A small vertical lift in a robot arm needs a housing for its guide rail and screw. Datum: the back plate's front face, the centre line, and the housing's lower end.

- Back plate: four M4 screws from behind, at ±13, heights 49 and 143.
- Rail 15 wide, 140 long, from height 11 to 151, with M4 threads in its back at 21, 61, 101 and 141. Its seat is 29 behind the screw's axis.
- Screw axis 37 in front of the back plate. Its lower end floats in a flanged bearing 4 × 9 × 4.
- Runner 32 wide, travelling 70. The carriage on its front is 36 wide and runs in the housing too.
- A bearing head closes the top at height 154.
- M5 × 0.5 position switch from behind, 12 off centre, height 21.
- A front cover needs M2 threads at ±22, heights 4, 76 and 148.
- Each side takes an M3 × 5 screw, 24 in front of the back plate: height 142 on the −Y side, 146 on the +Y side.
- The runner brings 50 N and a 7 N m tilting moment.
- Four a year, for a dry laboratory.

Rail seat, bearing and mounting face must stay true to each other, so I mill the housing from one block of 6061 and anodise it black. It is 50 × 50 × 154 mm.

A channel 38 mm wide and 42 mm deep leaves 3 mm beside the runner and 1 mm beside the carriage. Its lower corners have a 7.5 mm radius, so a stout 15 mm cutter can reach the floor. The channel is open at the top, where the bearing head follows, and closed below by a 6 mm end that holds the floating bearing.

The back wall is 8 mm. Rail screws enter it from behind in 4.4 mm counterbores, so their heads lie below the back plate's face and 3.6 mm of metal remains under them. The same wall takes the mounting threads and the switch. The side walls are 6 mm, enough to centre the cover's M2 threads at ±22.

CAD program (CadQuery, mm):

```python
"""Lift body.

x points to the front and z up. The back plate's front face is at x = -119, the centre line at y = 0 and the lower end at z = -61.
"""

import cadquery as cq

PITCH = {2: 0.4}
TAP_DRILL = {2: 1.6}
CLEAR = {4: 4.5}
COUNTERBORE = {4: 8}
SINK = {4: 4.4}
PRESS = 0.01  # interference of the bearing

BACK_X = -119
BODY_FRONT, BODY_Y, BODY_Z = -69, 25, (-61, 93)
CHANNEL_X, CHANNEL_Y, CHANNEL_END = -111, 19, -55
COVER_SCREWS = [(y, z) for y in (-22, 22) for z in (-57, 15, 87)]
LIFT_AXIS = -82
BODY_SCREWS = [(y, z) for y in (-13, 13) for z in (-12, 82)]
RAIL_SCREWS = [(0, z) for z in range(-40, 81, 40)]
SWITCH_D = 5
LIFT_SWITCH = (12, -40)  # the runner covers it 2 before the bottom
F684 = (4, 9, 4, 10.3, 1)

wall, end = CHANNEL_X - BACK_X, CHANNEL_END - BODY_Z[0]
back = cq.Workplane("YZ", origin=(BACK_X, 0, 0))
front = cq.Workplane("YZ", origin=(BODY_FRONT, 0, 0))

channel = (
    cq.Workplane("XY", origin=(CHANNEL_X, 0, CHANNEL_END))
    .box(-CHANNEL_X, 2 * CHANNEL_Y, BODY_Z[1] + 20 - CHANNEL_END, centered=(False, True, False))
    .edges("|X")
    .fillet(7.5)
)
body = (
    cq.Workplane("XY", origin=(BACK_X, 0, BODY_Z[0]))
    .box(BODY_FRONT - BACK_X, 2 * BODY_Y, BODY_Z[1] - BODY_Z[0], centered=(False, True, False))
    .cut(channel)
)

# the lift's end bearing, with a lead at its mouth
body = (
    body.copyWorkplane(cq.Workplane("XY", origin=(LIFT_AXIS, 0, BODY_Z[0])))
    .circle((F684[1] - PRESS) / 2)
    .cutBlind(end)
    .faces("<Z")
    .edges("%CIRCLE")
    .chamfer(0.2)
)

# counterbored rail screws, body screws and the switch, from the back
body = (
    body.copyWorkplane(back)
    .pushPoints(RAIL_SCREWS)
    .circle(CLEAR[4] / 2)
    .cutBlind(wall)
    .copyWorkplane(back)
    .pushPoints(RAIL_SCREWS)
    .circle(COUNTERBORE[4] / 2)
    .cutBlind(SINK[4])
    .copyWorkplane(back)
    .pushPoints(BODY_SCREWS)
    .circle(4 / 2)
    .cutBlind(wall)
    .copyWorkplane(back)
    .pushPoints([LIFT_SWITCH])
    .circle(SWITCH_D / 2)
    .cutBlind(wall)
)

# flank screws
body = (
    body.copyWorkplane(cq.Workplane("XZ", origin=(-95, -BODY_Y, 81)))
    .circle(3 / 2)
    .cutBlind(-(BODY_Y - CHANNEL_Y))
    .copyWorkplane(cq.Workplane("XZ", origin=(-95, BODY_Y, 85)))
    .circle(3 / 2)
    .cutBlind(BODY_Y - CHANNEL_Y)
)

# blind threads for the cover, with the tap drill two pitches deeper
body = (
    body.copyWorkplane(front)
    .pushPoints(COVER_SCREWS)
    .circle(2 / 2)
    .cutBlind(-5)
    .copyWorkplane(front)
    .pushPoints(COVER_SCREWS)
    .circle(TAP_DRILL[2] / 2)
    .cutBlind(-(5 + 2 * PITCH[2]))
)

result = body
```
